At 2,900 rpm, turning clockwise seen from the motor, this wheel must lift 20 m³/h of clean water by at least 28 m. From the shaft's shoulder toward the inlet, the shaft offers a Ø22 seat 24.5 mm long with a 6 × 6 × 20 key, then an M16 thread for a nut and a Ø30 washer; the shaft seal's Ø43 rubber tail presses on the wheel at the shoulder; fixed Ø70.5 bores, meant to throttle leakage, lie from 38.5 to 52 mm ahead and from 4 mm ahead to 7 behind; the chamber is Ø174, with its back wall 4 mm ahead and its front wall 29.5 at the rim. Starting torque reaches 30 N·m, the water 70 °C, and 6,000 are made yearly.

Head fixes the diameter: Ø166 runs at π × 0.166 × 2,900/60 = 25.2 m/s, for an estimated 32 m at this flow, still to be tested.

The wheel is closed, with 4 mm shrouds and an 8 mm outlet. Six 4 mm vanes, each a single arc of 64 mm radius, lean back. Grey iron is enough for clean water, and a sand core forms the curved passages in one piece.

A Ø70 ring on each side runs in the bores with 0.25 mm clearance a side. Six Ø5 holes inside the rear ring return its leakage to the eye and relieve the thrust. The hub is 28 mm long, so it passes the end of the seat and the nut clamps it. Its back is Ø44, to support the seal's whole tail.

At 30 N·m the key carries 2.7 kN on 2.5 × 14 mm, or 78 MPa.

CAD program (FreeCAD, mm):

```python
"""Impeller. Closed, with a neck ring at each side and balance holes inside the rear one.

The shaft's axis is the X axis, which points toward the motor; the shaft's shoulder is at x = 23.
"""

import math
import FreeCAD as App
import Part
from FreeCAD import Vector

IRON_STOCK = 2.5  # on the machined faces of sand castings
IMPELLER_X = 7  # middle of the impeller's outlet
NECK_RING_D = 70
IMPELLER_D, IMPELLER_OUT_W, EYE_D, SHROUD_T, HUB_R = 166, 8, 58, 4, 18
SHROUDS_X = [IMPELLER_X + side * (IMPELLER_OUT_W / 2 + SHROUD_T) for side in (-1, 1)]
EYE_X, FRONT_RING_X, HUB_FRONT_X, HUB_BACK_X, NECK_RING_X = [IMPELLER_X + x for x in (-34, -20, -12, 16, 20)]
VANE_COUNT, VANE_T, VANE_R, VANE_CENTRE, VANE_ARC = 6, 4, 64, 37, (-159, 86)  # one arc: 22 degrees at the eye, 25 at the rim
HUB_BACK_R = 22  # its turned face backs the whole tail of the seal, and its spring
BALANCE_D, BALANCE_CIRCLE = 5, 52
KEY_W = 6
HUB_KEY_DEPTH = 2.8
IMPELLER_SEAT_D = 22

ORIGIN, AXIS = Vector(0, 0, 0), Vector(1, 0, 0)


def outline(points):
    """A closed face through (x, radius) corners, a half section; a third number rounds that corner."""
    corners = [Vector(p[0], p[1], 0) for p in points]
    runs = []
    for i, corner in enumerate(corners):
        if len(points[i]) == 3:
            radius = points[i][2]
            before = (corners[i - 1] - corner).normalize()
            after = (corners[(i + 1) % len(corners)] - corner).normalize()
            half = before.getAngle(after) / 2
            reach = radius / math.tan(half)
            middle = corner + (before + after).normalize() * (radius / math.sin(half) - radius)
            runs.append([corner + before * reach, middle, corner + after * reach])
        else:
            runs.append([corner])
    edges = []
    for run, following in zip(runs, runs[1:] + runs[:1]):
        if len(run) == 3:
            edges.append(Part.Arc(*run).toShape())
        edges.append(Part.LineSegment(run[-1], following[0]).toShape())
    return Part.Face(Part.Wire(edges))


def coaxial(points):
    """A body round the shaft, from its half section (x, radius)."""
    return outline(points).revolve(ORIGIN, AXIS, 360)


def bored(points):
    """All that lies between an outline (x, radius) and the axis."""
    return coaxial([(points[0][0], 0), *points, (points[-1][0], 0)])


def junction(water):
    """The edges along which the vanes meet the shrouds, front to back."""
    walls = [f for f in water.Faces if isinstance(f.Surface, Part.Cylinder)
             and math.hypot(f.Surface.Center.y, f.Surface.Center.z) > 1]
    edges = [e for f in walls for e in f.Edges if not isinstance(e.Curve, Part.Line)]
    return sorted(edges, key=lambda e: [round(v, 2) for v in e.valueAt(e.getParameterByLength(e.Length / 2))])


def vane_blank(x, length):
    """One vane as a round-ended slot along its camber, extruded along the shaft from x"""
    start, end = math.radians(VANE_ARC[0]), math.radians(sum(VANE_ARC))
    middle = (start + end) / 2
    inner, outer = VANE_R - VANE_T / 2, VANE_R + VANE_T / 2

    def at(radius, angle):
        return Vector(x, VANE_CENTRE + radius * math.cos(angle), radius * math.sin(angle))

    def tip(angle, side):
        return at(VANE_R, angle) + Vector(0, -math.sin(angle), math.cos(angle)) * (side * VANE_T / 2)

    slot = Part.Wire([
        Part.Arc(at(outer, start), at(outer, middle), at(outer, end)).toShape(),
        Part.Arc(at(outer, end), tip(end, 1), at(inner, end)).toShape(),
        Part.Arc(at(inner, end), at(inner, middle), at(inner, start)).toShape(),
        Part.Arc(at(inner, start), tip(start, -1), at(outer, start)).toShape(),
    ])
    return Part.Face(slot).extrude(Vector(length, 0, 0))


def impeller_passages():
    """The water between the shrouds as the core leaves it, parted by the backward-curved vanes"""
    rim, eye, nose = IMPELLER_D / 2, EYE_X - IRON_STOCK, HUB_FRONT_X - IRON_STOCK
    front, back = IMPELLER_X - IMPELLER_OUT_W / 2, IMPELLER_X + IMPELLER_OUT_W / 2
    water = coaxial([(eye, 0), (eye, EYE_D / 2), (HUB_FRONT_X, EYE_D / 2, 9), (front, rim - 3, 30), (front, rim + 8), (back, rim + 8), (back, HUB_R + 1, 12),
                     (nose, HUB_R - 1, 2), (nose, 0)])
    vane = vane_blank(eye, back + 1 - eye)
    water = water.cut([vane.rotated(ORIGIN, AXIS, i * 360 / VANE_COUNT) for i in range(VANE_COUNT)])
    return water.makeFillet(2, junction(water))


def impeller_outline():
    """From the eye over both neck rings and shrouds to the hub's back (x, radius)"""
    rim, ring, (front, back) = IMPELLER_D / 2, NECK_RING_D / 2, SHROUDS_X
    return [(EYE_X, ring), (FRONT_RING_X, ring), (FRONT_RING_X + 5.5, ring + 5.5, 3), (front, rim),
            (back, rim), (back, ring, 2), (NECK_RING_X, ring),
            (NECK_RING_X, ring - 5), (back + 1, ring - 5.5, 2), (back + 1, HUB_BACK_R + 0.5, 2), (HUB_BACK_X, HUB_BACK_R)]


def impeller_bore():
    """From the hub's back (x, radius), H7"""
    r = IMPELLER_SEAT_D / 2
    return [(HUB_BACK_X, r + 0.5), (HUB_BACK_X - 0.5, r), (HUB_FRONT_X, r)]


impeller = bored(impeller_outline())
impeller = impeller.cut(impeller_passages())
impeller = impeller.cut(bored([*impeller_bore(), (HUB_FRONT_X, HUB_R), (EYE_X, HUB_R)]))

hub_length = HUB_BACK_X - HUB_FRONT_X
keyway = Part.makeBox(hub_length, KEY_W, IMPELLER_SEAT_D / 2 + HUB_KEY_DEPTH, Vector(HUB_FRONT_X, -KEY_W / 2, 0))  # DIN 6885 keyway
balance_hole = Part.makeCylinder(BALANCE_D / 2, hub_length, Vector(HUB_FRONT_X, BALANCE_CIRCLE / 2, 0), AXIS)
balance_holes = [balance_hole.rotated(ORIGIN, AXIS, i * 360 / VANE_COUNT) for i in range(VANE_COUNT)]
impeller = impeller.cut([keyway, *balance_holes])

result = impeller
Part.show(result)
```
